Each dock for a robot mop has two lift-out water tanks, mirror images of each other, and each needs a seal under its lid: 200,000 seals a year. The tank's opening is 175.9 x 195.6 mm inside, with corners of 32 and 42 mm radius on one long side and about 4 mm on the other. The lid's skirt stands 1.95 mm inside that wall all round and reaches 5 mm below the rim. The clean tank draws its air through a notch in its rear rim, 6 mm wide and 4 mm deep, which the seal must not shut. The seal must keep dirty water from slopping out while the tank is carried, hold the lid on by friction, and still let the owner pull it off by hand, week after week.

A gap that runs all round a skirt suits a soft ring squeezed sideways. I make it 3 mm wide for the 1.95 mm gap, a squeeze of 35%: enough to follow moulded walls and grip the lid, yet soft enough to pull off. It is 3 mm high, so it stays within the 5 mm skirt. Its top lies level with the rim, which leaves the lowest 1 mm of the clean tank's notch open for air; a seal of 4 mm or more would shut it.

Closed-cell EPDM sponge takes up no dirty water. The ring is cut in one piece on a steel-rule die, because a strip laid round the skirt would have a joint that can leak. Its inner edge follows the skirt, to which it is glued, and all the excess width lies on the outside, toward the tank.

The outline has different corners on its two long sides, but the section is a plain rectangle. Turned over, the same ring fits the mirrored tank, so one die serves both.

CAD program (build123d, mm):

```python
"""Tank gasket."""

from build123d import *

TANK_WALL = 3.2
DRAFT = 0.6
WELL_PLAN = (187.0, 94.0, 297.0)
SEAL_GAP = 2.0
SEAL_WIDE = 3.0
ALONG_Y = Plane.XZ  # sketch in x and z, heights along y


def poly(*corners):
    """A polygon; a corner (x, y, r) is rounded."""
    turn = sum(a[0] * b[1] - a[1] * b[0] for a, b in zip(corners, corners[1:] + corners[:1]))
    with BuildSketch() as s:
        Polygon(*[c[:2] for c in (corners if turn > 0 else corners[::-1])], align=None)
        for c in corners:
            if len(c) > 2:
                fillet(s.vertices().sort_by_distance((c[0], c[1], 0))[0], c[2])
    return s.sketch


def merged(*shapes, less=(), within=None):
    with BuildSketch() as s:
        for shape in shapes:
            add(shape)
        for shape in less:
            add(shape, mode=Mode.SUBTRACT)
        if within:
            add(within, mode=Mode.INTERSECT)
    return s.sketch


def prism(sketch, start, end, on=Plane.XY, draft=DRAFT, nose=0.0):
    """The sketch extruded from start to end. It has its size at start and narrows by the draft; walls to 3 mm need none. nose: the radius round its end."""
    solids = []
    for face in sketch.faces():
        face = face if face.normal_at().Z > 0 else -face
        way = -1 if on is ALONG_Y else 1
        foot = on.offset(way * start)
        solid = Solid.extrude(face.moved(foot.location), on.z_dir * (way * (end - start)))
        if draft and abs(end - start) > 3.001:
            flanks = [f for f in solid.faces() if abs(f.normal_at().dot(on.z_dir)) < 0.5]
            solid = solid.draft(flanks, Plane(foot.origin, z_dir=on.z_dir * (way * (end - start))), draft)
        if nose:
            solid = solid.fillet(nose, solid.faces().sort_by(Axis(foot.origin, on.z_dir * (way * (end - start))))[-1].edges())
        solids.append(solid)
    return Compound(solids)


def pad(sketch, start, end, on=Plane.XY, draft=DRAFT, nose=0.0):
    add(prism(sketch, start, end, on, draft, nose))


def dock_tank_plan(grow):
    """The right-hand tank."""
    x0, x1, y0, y1 = 4.2 - grow, WELL_PLAN[0] - 0.5 + grow, WELL_PLAN[1] + 0.5 - grow, WELL_PLAN[2] - 0.5 + grow
    return poly((x0, y0, max(7 + grow, 1)), (x1, y0, 35.5 + grow), (x1, y1, 45.5 + grow), (x0, y1, max(7 + grow, 1)))


outer = dock_tank_plan(SEAL_WIDE - SEAL_GAP - TANK_WALL)
inner = dock_tank_plan(-SEAL_GAP - TANK_WALL)
thick = 3

with BuildPart() as p:
    pad(merged(outer, less=[inner]), 0, thick)

result = p.part
```
